This plate closes the top of a drone's chassis and carries a sprung tray. Measure from the chassis centre, x across and y toward the tail. Below it, two rails 8 mm wide have their outer faces at x = ±92, with M3 threads at x = ±88 and y = ±8, ±91.5 and ±140. End caps take screws at (±40, ±142). Above, six isolators with M3 threads stand at x = ±73 and y = -79, -47 and 78, each pressing with up to 50 N in a hard landing. An autopilot cube 38 mm square, centred at y = 25, reaches up to the plate's top face. Leads rise at (±58, -32). A camera yoke turns in the plane y = -150, and nothing may reach it. Sixty are needed a year, for outdoor use.

The plate ties the rails together and passes the isolators' load to them. The isolators stand only 11 mm inside the rails' inner faces, so the load has a short way to go and 2 mm is enough. I rout it from phenolic laminate, which is light, doesn't rust and doesn't short a chafed lead.

It is 184 mm wide, flush with the rails. At 294 mm long it ends at y = -147, 3 mm short of the yoke, and still leaves 3.3 mm of material outside the end caps' holes. The middle window, 60 x 104 mm, clears the autopilot cube. A second one, 100 x 64 mm, saves weight toward the tail, and a 14 mm web between them keeps the rails tied. Two small windows pass the leads. All windows have 6.5 mm corners, which a stout cutter leaves without a second tool and which don't start cracks. Every hole is 3.4 mm, so one drill does them all.

CAD program (OpenSCAD, mm):

```openscad
// Top deck.

$fn = 96;

CLEAR_3 = 3.4;
DECK_T = 2;
TOP_DECK_L = 294;
RAIL_X = 92;
RAIL_T = 8;
DECK_SCREW_X = RAIL_X - RAIL_T / 2;
DECK_SCREW_Y = [-140, -91.5, -8, 8, 91.5, 140];
BULKHEAD_SCREW = [40, 142];
ISOLATORS = [for (x = [-73, 73], y = [-79, -47, 78]) [x, y]];

function grid(width, length) =
    [for (a = [-1, 1], b = [-1, 1]) [a * width / 2, b * length / 2]];

DECK_HOLES = [for (s = [1, -1], y = DECK_SCREW_Y) [s * DECK_SCREW_X, y]];
BULKHEAD_HOLES = grid(2 * BULKHEAD_SCREW[0], 2 * BULKHEAD_SCREW[1]);
TOP_HOLES = concat(DECK_HOLES, BULKHEAD_HOLES, ISOLATORS);
// x, y, width, length
TOP_WINDOWS = [
    [58, -32, 16, 22],
    [-58, -32, 16, 22],
    [0, 0, 60, 104],
    [0, 98, 100, 64]
];

module rounded_rectangle(width, length, r) {
    offset(r = r)
        square([width - 2 * r, length - 2 * r], center = true);
}

module deck(deck_length, holes, windows) {
    linear_extrude(height = DECK_T)
        difference() {
            rounded_rectangle(2 * RAIL_X, deck_length, 3);
            for (w = windows)
                translate([w[0], w[1]])
                    rounded_rectangle(w[2], w[3], 6.5);
            for (p = holes)
                translate(p)
                    circle(d = CLEAR_3);
        }
}

// Ends behind the plane in which the yoke rolls.
deck(TOP_DECK_L, TOP_HOLES, TOP_WINDOWS);
```
